- Job: carries the power socket of an animated figure on the outside of its floor frame.
- Frame: a steel square tube lying on the floor, 50 mm high, with a 2 mm wall and 3.2 mm outer corners. It is welded and painted.
- Socket: a foot 94 × 52 mm and 5 mm thick, with its centre 32 mm above the floor. Four M5 × 10 screws on 82 × 40 mm hold it.
- Load: the plug's pull and the odd kick.
- The socket must come off from outside, as nobody can reach into the tube.
- Outdoors, on wet floors.
- 20 a year.

The tube's 2 mm wall holds barely two and a half turns of an M5 thread, and a nut can't be reached. So I weld on a pad that holds the threads itself. It is 6 mm S235: the screws pass the socket's 5 mm foot and have 5 mm left, which all grips and stops 1 mm short of the tube's wall.

The pad measures 104 × 56 mm, so it shows 5 mm beside the foot at each end and 2 mm above and below. Centred 32 mm up, it spans from 4 to 60 mm above the floor. Its lower edge therefore meets the flat of the tube, just above the rounded corner, and stays off the wet floor. The upper two holes lie 52 mm up, 2 mm above the tube's top, so a weld along that edge would run into their threads from behind. There it stops 10 mm short of each hole.

It is cut by laser with 4 mm corners, and the four holes are tapped M5 on the drill press.

The model, in CadQuery:

```python
"""Inlet plate. Its back lies on z = 0, against the tube; y points up from the plate's middle, which is 32 mm above the floor."""

import cadquery as cq

BRACKET = 6
INLET_PLATE = (104, 56)
INLET_BOLTS = (82, 40)

result = (
    cq.Workplane("XY")
    .box(*INLET_PLATE, BRACKET, centered=(True, True, False))
    .edges("|Z")
    .fillet(4)
    .faces(">Z")
    .workplane()
    .rarray(*INLET_BOLTS, 2, 2)
    .hole(5)
)
```
